A lift-off door of 1.5 mm sheet, about 2.2 kg, closes an opening in a housing wall that is also 1.5 mm thick. The door lies flat on the wall's outer face, and two quarter-turn locks hold its upper edge. We need the piece that hangs the lower edge, two to each door and 800 a year. It is fixed to the door's inner face and engages a notch in the opening's lower edge, 80.6 mm wide with a flared mouth. It has to carry 11 N, pull the door against the wall as it is lowered, and let go when the door is tilted out and lifted. Nothing may show on the outside, and the machine vibrates.

The load is tiny; what matters is that lowering the door also draws it in. A sloping leg behind the wall does that. I cut a strip from 1.5 mm DC01, the door's own thickness, and fold it once by 45°.

The upper leg is 20 mm high and lies flat on the door's inner face, where it is welded. From the fold, the lower leg runs 10 mm down and 10 mm inward. As the door drops, this slope slides over the inner edge of the notch and moves the door toward the wall by as much as it sinks. The 10 mm lead also forgives a door that is offered up a little too far out.

The hook is 80 mm wide, so it has 0.3 mm on each side in the notch. That locates the door lengthwise to within 0.3 mm.

The model, in build123d:

```python
"""Door hook. Its slanted leg rides down the sill of the outer wall's opening and draws the door in."""

import math
from build123d import *

SKIN = 1.5
BEND_R = 2
HOOK_L = 80
HOOK_LEG = 20
HOOK_DROP = 10


def outline_sketch(corners, plane):
    """A closed outline of corners (u, v) or (u, v, radius)."""
    points, knees = [Vector(*c[:2]) for c in corners], []
    for k, corner in enumerate(corners):
        here, radius = points[k], corner[2] if len(corner) > 2 else 0
        back, ahead = (points[k - 1] - here).normalized(), (points[(k + 1) % len(points)] - here).normalized()
        half = math.radians(back.get_angle(ahead)) / 2
        knees.append([here + back * radius / math.tan(half), here + (back + ahead).normalized() * (radius / math.sin(half) - radius), here + ahead * radius / math.tan(half)] if radius else [here])
    edges = [Edge.make_three_point_arc(*knee) for knee in knees if len(knee) == 3]
    edges += [Edge.make_line(knees[k - 1][-1], knee[0]) for k, knee in enumerate(knees) if (knee[0] - knees[k - 1][-1]).length > 1e-6]
    face = Face(Wire(edges) if any(len(knee) == 3 for knee in knees) else Wire.make_polygon(points))
    with BuildSketch(plane) as sketch:
        add(face)
    return sketch.sketch


def prism(axis, corners, start, end, mode=Mode.ADD):
    """An outline extruded along an axis. Its corners are (y, z) for X, (x, z) for Y and (x, y) for Z."""
    plane, way = {"X": (Plane.YZ.offset(start), (1, 0, 0)), "Y": (Plane.XZ.offset(-start), (0, 1, 0)), "Z": (Plane.XY.offset(start), (0, 0, 1))}[axis]
    extrude(outline_sketch(corners, plane), amount=end - start, dir=way, mode=mode)


def folded(axis, line, t, start, end, inside=BEND_R):
    """Sheet bent along a line, the metal to its left. A corner may give its outside radius."""
    points = [Vector(*c[:2]) for c in line]
    lefts = [Vector(0, 0, 1).cross((b - a).normalized()) for a, b in zip(points, points[1:])]
    near, far = [], []
    for k, corner in enumerate(line):
        before, after = lefts[max(k - 1, 0)], lefts[min(k, len(lefts) - 1)]
        other, turn = points[k] + (before + after) * (t / (1 + before.dot(after))), before.cross(after).Z
        outside = corner[2] if len(corner) > 2 else max(inside, t) + t
        radii = (0, 0) if abs(turn) < 1e-9 else (outside, outside - t) if turn > 0 else (outside - t, outside)
        near.append((*corner[:2], radii[0]))
        far.append((other.X, other.Y, radii[1]))
    prism(axis, near + far[::-1], start, end)


with BuildPart() as hook:
    folded("Y", [(-HOOK_DROP, -HOOK_DROP), (0, 0), (0, HOOK_LEG)], SKIN, -HOOK_L / 2, HOOK_L / 2)

result = hook.part
```
